Design the connector between a purifier cartridge's neck and the customer's 1/8 in line; 6,000 a year.

Datum is the neck's end face. Inward: an Rc 1/4 taper thread (ISO 7-1), 11 mm deep, in a 20 mm neck. Outward, within 40 mm: a 3.175 mm tube, held by a bought 5/16-20 UN nut and double ferrules. The front ferrule has an 18° cone a side and a 3.7 mm nose. The tube stops 6 mm below the port's mouth, and the gas way is 2.3 mm.

It also carries a sintered filter disc, 8 ± 0.015 mm by 1.6 mm, at its inner end. Gas should reach most of the disc's face. If the disc clogs, 17 bar pushes it toward the cartridge with 85 N, and it must stay put. The user tightens the nut with one spanner and holds this part with another. Dry, oil-free gas, up to 100 °C.

CW617N brass turns freely and is ductile enough to stake, which the filter disc needs. Hexagon bar, 14.29 mm across flats, gives the spanner faces without milling.

The port is turned first. Its seat is 20° a side against the ferrule's 18°, so the nose bears first and closes on the tube. Seat and 3.3 mm socket are cut together to stay concentric. A 6.2 mm relief lets the thread run out before the hexagon.

The R 1/4 end goes 7.5 mm into the neck, 1.5 mm past its gauge plane, which wedges the taper tight. The hexagon then stands 6 mm clear of the neck.

Behind the disc the 2.3 mm passage opens to 6.5 mm, so gas reaches most of the face. The disc sits in a 7.97 mm H7 bore, 0 to 0.045 mm tight. That only closes the rim to dust; a 0.3 mm staked lip, 7.3 mm inside, takes the 85 N at about 11 MPa in shear.

The model, in CadQuery:

```python
"""Fitting."""

from math import cos, radians, tan
import cadquery as cq

PIPE_D = 13.16  # at the gauge plane, which in the neck is its face
PIPE_TAPER, PIPE_GAUGE_L = 1 / 16, 6
PIPE_L = 13.5
PIPE_ENGAGED = 7.5
FITTING_AF = 14.29
HEX_L = 6.5
HEX_BEVEL = 30
PORT_L = 8.5
PORT_D = 7.94
RELIEF_D, RELIEF_L = 6.2, 2
THREAD_CHAMFER = 0.9
SOCKET_D, SOCKET_L = 3.3, 6  # with ferrules, the tube goes 12.7 into the finger-tight nut
SEAT_D, SEAT_ANGLE = 4.9, 20  # ferrule seat at its mouth, Ra 0.4
PASSAGE_D = 2.3
PLENUM_D, PLENUM_L = 6.5, 14  # spreads the gas over the frit
DRILL_POINT = 118
FRIT_T = 1.6
FRIT_SEAT_D, FRIT_SEAT_L = 7.97, 2.2  # a light press, which only closes the rim against dust
LEAD_IN_D, LEAD_IN_ANGLE = 8.2, 20
STAKE_D, LIP_D, LIP_T = 8.7, 7.3, 0.3
HEX_Z = PIPE_L - PIPE_ENGAGED
PORT_Z = HEX_Z + HEX_L
MOUTH_Z = PORT_Z + PORT_L
FRIT_Z = FRIT_SEAT_L - FRIT_T - PIPE_ENGAGED


def pipe_major(past_gauge):
    """The pipe thread's major diameter, so far from its gauge plane toward the large end."""
    return PIPE_D + PIPE_TAPER * past_gauge


def bevelled_hexagon(af, z0, z1):
    """A spanner hexagon with its corners turned off at both ends."""
    drop = 0.1 * af * tan(radians(HEX_BEVEL))
    turned = (
        cq.Workplane("XZ")
        .polyline([(0, z0), (af / 2, z0), (0.6 * af, z0 + drop), (0.6 * af, z1 - drop), (af / 2, z1), (0, z1)])
        .close()
        .revolve(360, (0, 0, 0), (0, 1, 0))
    )
    return (
        cq.Workplane("XY")
        .workplane(offset=z0)
        .polygon(6, af / cos(radians(30)))
        .extrude(z1 - z0)
        .intersect(turned)
    )


def turned_fitting():
    """The fitting before its frit is staked in."""
    body = (
        cq.Workplane("XZ")
        .polyline([
            (0, -PIPE_ENGAGED), (pipe_major(-PIPE_GAUGE_L) / 2, -PIPE_ENGAGED), (pipe_major(PIPE_L - PIPE_GAUGE_L) / 2, HEX_Z),
            (RELIEF_D / 2, HEX_Z), (RELIEF_D / 2, PORT_Z + RELIEF_L), (PORT_D / 2, PORT_Z + RELIEF_L),
            (PORT_D / 2, MOUTH_Z), (0, MOUTH_Z),
        ])
        .close()
        .revolve(360, (0, 0, 0), (0, 1, 0))
        .faces("<Z or >Z")
        .edges()
        .chamfer(THREAD_CHAMFER)
        .union(bevelled_hexagon(FITTING_AF, HEX_Z, PORT_Z))
    )
    # tube socket and ferrule seat
    body = body.faces(">Z").workplane().cskHole(SOCKET_D, SEAT_D, 2 * SEAT_ANGLE, SOCKET_L)
    # frit seat, plenum and passage
    return (
        body.faces("<Z").workplane()
        .cskHole(FRIT_SEAT_D, LEAD_IN_D, 2 * LEAD_IN_ANGLE, FRIT_SEAT_L)
        .faces("<Z").workplane()
        .hole(PLENUM_D, PLENUM_L)
        .faces("<Z").workplane(offset=-PLENUM_L)
        .cskHole(PASSAGE_D, PLENUM_D, DRILL_POINT)
    )


# the ring punch's print
stake = (
    cq.Workplane("XY")
    .workplane(offset=-PIPE_ENGAGED)
    .circle(STAKE_D / 2)
    .extrude(FRIT_SEAT_L - FRIT_T - LIP_T)
)
# the lip that it pushes over the frit
lip = (
    cq.Workplane("XY")
    .workplane(offset=FRIT_Z)
    .circle(STAKE_D / 2)
    .circle(LIP_D / 2)
    .extrude(-LIP_T)
)

result = turned_fitting().cut(stake).union(lip)
```
